Between a limb's yaw and pitch joints sits this fork; from the shoulder's centre, x points outward, y along the pitch axis and z up. A gear barrel, 34 mm in diameter and 36 mm wide, turns in it about y; on -y the fork holds a 32 x 4 mm bearing at 19 to 23 mm, and on +y a separate cheek bears at y 19.3 with four M2 screws at x ±8 and ±14, z 19.8. The yaw sleeve comes down to z 22 with a 25 mm journal, 5 mm bore, four M2 screws on a 9 mm circle at 30° either side of x, and two 2.5 mm dowels on that circle along y; the bearing's inner ring, 27.2 mm wide, needs pressing at z 23.5, and 3 x 1.5 mm magnets face up at (-16, -14, 22) and down at (17, 7.5, 17.6). Six a year carry 9 N m of roll and 4.8 N m of yaw or pitch.

The barrel can't enter a closed fork with bearings on both sides. I therefore mill one cheek and the bridge in one piece, and leave the +y side open for the separate cheek.

The bridge runs from z 17.6 to 22, which clears the barrel by 0.6 mm. If all 9 N m of roll bent it to one side, its weakest section, across the recess underneath, would see about 100 MPa, so 7075-T6 is ample.

On top, a 1.5 mm high ring centres the sleeve and presses on the bearing's inner ring. Underneath, a 14 mm recess, 2.2 mm deep, hides the M2 heads from the turning barrel. The dowel holes are reamed through the sleeve's own, as a marked pair, so both pins share the torque.

The cheek is 6 mm thick with a shallow dome outside. Its bearing seat is bored 31.98 mm for a press fit, with a relief behind it that keeps the inner ring free.

The part in CadQuery (millimetres):

```python
"""Shoulder yoke, drawn about the shoulder's centre: x points inward, y up, and z along the pitch axis toward the separate drive cheek."""

import math
import cadquery as cq

LEAD = 0.3  # lead-in on bores, spigots and shaft ends
DOWEL_SEAT = 2.48  # reamed for m6 pins that are pressed in
PITCH = 0.4  # ISO 261 coarse threads
CLEAR = 2.2  # ISO 273 clearance holes, medium for M1.6 and fine for the rest
GEAR_BORE, BOSS_PCD = 5, 9
BOLTS, PINS = (60, 120, 240, 300), (0, 180)
BEARING_BORE, BEARING_OD, BEARING_W, BEARING_INNER, BEARING_OUTER = 25, 32, 4, 27.2, 29.8
CHEEK_SEAT = BEARING_OD - 0.02
MAGNET_T = 1.5
GLUE_HOLE = 3.1
PILOT_RING = 1.5
YAW_SENSOR_AT = (-16, -14)
LANE = 7.5
BEARING_Z = 19
CHEEK_IN, CHEEK_T, CHEEK_R, YOKE_HALF, BRIDGE_IN, BRIDGE_OUT = 18.5, 6, 19, 20, 17.6, 22
DOME_D, DOME_H, DOME_RECESS, DOME_RECESS_DEEP = 34, 4, 14, 2.5
CHEEK_SCREWS, REBATE, CHEEK_RELIEF, MAGNET_X, HEAD_POCKET_DEEP = (-14, -8, 8, 14), 0.8, 1, 17, 2.2
CHEEK_OUT = CHEEK_IN + CHEEK_T
BRIDGE_MID = (BRIDGE_IN + BRIDGE_OUT) / 2
BRIDGE_T = BRIDGE_OUT - BRIDGE_IN


def circle_of(pcd, angles):
    """Places on a bolt circle."""
    return [(pcd / 2 * math.cos(math.radians(a)), pcd / 2 * math.sin(math.radians(a))) for a in angles]


def tangent(r, x, y):
    """Where a line from (x, y), x > 0, touches the right side of a circle about the origin from above."""
    angle = math.atan2(y, x) - math.acos(r / math.hypot(x, y))
    return r * math.cos(angle), r * math.sin(angle)


def dome_radius():
    """Of the sphere through the dome's foot and the rim of its recess, and how far its centre lies behind the cheek's face."""
    behind = ((DOME_D / 2) ** 2 - (DOME_RECESS / 2) ** 2 - DOME_H ** 2) / (2 * DOME_H)
    return math.hypot(DOME_D / 2, behind), behind


def flank(y):
    """Half the width of a cheek at the height y."""
    x0, y0 = tangent(CHEEK_R, YOKE_HALF, BRIDGE_OUT)
    return x0 + (YOKE_HALF - x0) * (y - y0) / (BRIDGE_OUT - y0)


def make_cheek():
    """The domed idle cheek with its bearing seat."""
    x, y = tangent(CHEEK_R, YOKE_HALF, BRIDGE_OUT)
    radius, behind = dome_radius()
    dome = (
        cq.Workplane("XY", origin=(0, 0, behind - CHEEK_OUT))
        .sphere(radius, direct=(0, 0, -1), angle1=math.degrees(math.asin(behind / radius)), angle2=90)
    )
    recess = (
        cq.Workplane("XY", origin=(0, 0, -(CHEEK_OUT + DOME_H - DOME_RECESS_DEEP)))
        .circle(DOME_RECESS / 2)
        .extrude(-(DOME_H + DOME_RECESS_DEEP))
    )
    return (
        cq.Workplane("XY", origin=(0, 0, -CHEEK_IN))
        .moveTo(-x, y)
        .threePointArc((0, -CHEEK_R), (x, y))
        .lineTo(YOKE_HALF, BRIDGE_OUT)
        .lineTo(-YOKE_HALF, BRIDGE_OUT)
        .close()
        .extrude(-CHEEK_T)
        .union(dome)
        .cut(recess)
        .copyWorkplane(cq.Workplane("XY", origin=(0, 0, -CHEEK_IN)))
        .pushPoints([(0, 0)])
        .cboreHole(
            BEARING_OUTER,
            CHEEK_SEAT,
            BEARING_Z + BEARING_W - CHEEK_IN,
            BEARING_Z + BEARING_W + CHEEK_RELIEF - CHEEK_IN,
        )
        .faces(">Z")
        .edges(cq.selectors.RadiusNthSelector(0))
        .chamfer(LEAD)
    )


def make_bridge():
    """A bridge that ends in the drive cheek's rebate."""
    return (
        cq.Workplane("XY", origin=(0, 0, -CHEEK_IN))
        .polyline([
            (flank(BRIDGE_IN), BRIDGE_IN),
            (YOKE_HALF, BRIDGE_OUT),
            (-YOKE_HALF, BRIDGE_OUT),
            (-flank(BRIDGE_IN), BRIDGE_IN),
        ])
        .close()
        .extrude(2 * CHEEK_IN + REBATE)
        # Threads at their major diameter; the tap drill of a blind one runs on by two pitches.
        .copyWorkplane(cq.Workplane("XY", origin=(0, BRIDGE_MID, CHEEK_IN + REBATE)))
        .pushPoints([(x, 0) for x in CHEEK_SCREWS])
        .cboreHole(2 - PITCH, 2, 5.4, 5.4 + 2 * PITCH)
    )


def make_pilot_ring():
    """The ring on an output that centres the sleeve and bears on the inner ring."""
    return (
        cq.Workplane("ZX", origin=(0, BRIDGE_OUT, 0))
        .circle(BEARING_INNER / 2)
        .circle(BEARING_BORE / 2)
        .extrude(PILOT_RING)
        .faces(">Y")
        .edges(cq.selectors.RadiusNthSelector(0))
        .chamfer(LEAD)
    )


def make_shoulder_yoke():
    head_pocket = (
        cq.Workplane("ZX", origin=(0, BRIDGE_IN, 0))
        .circle(DOME_RECESS / 2)
        .extrude(HEAD_POCKET_DEEP)
    )
    yaw_magnet = (
        cq.Workplane("ZX", origin=(-YAW_SENSOR_AT[0], BRIDGE_OUT, YAW_SENSOR_AT[1]))
        .circle(GLUE_HOLE / 2)
        .extrude(-MAGNET_T)
    )
    pitch_magnet = (
        cq.Workplane("ZX", origin=(-MAGNET_X, BRIDGE_IN, LANE))
        .circle(GLUE_HOLE / 2)
        .extrude(MAGNET_T)
    )
    return (
        make_cheek()
        .union(make_bridge())
        .union(make_pilot_ring())
        # The pilot, the screws that pass into a flexspline's clamp ring, and the two dowels that carry its torque.
        .copyWorkplane(cq.Workplane("ZX", origin=(0, BRIDGE_OUT, 0)))
        .pushPoints([(0, 0)])
        .hole(GEAR_BORE, BRIDGE_T)
        .pushPoints(circle_of(BOSS_PCD, BOLTS))
        .hole(CLEAR, BRIDGE_T)
        .pushPoints(circle_of(BOSS_PCD, PINS))
        .hole(DOWEL_SEAT, BRIDGE_T)
        .cut(head_pocket)
        .cut(yaw_magnet)
        .cut(pitch_magnet)
    )


result = make_shoulder_yoke()
```
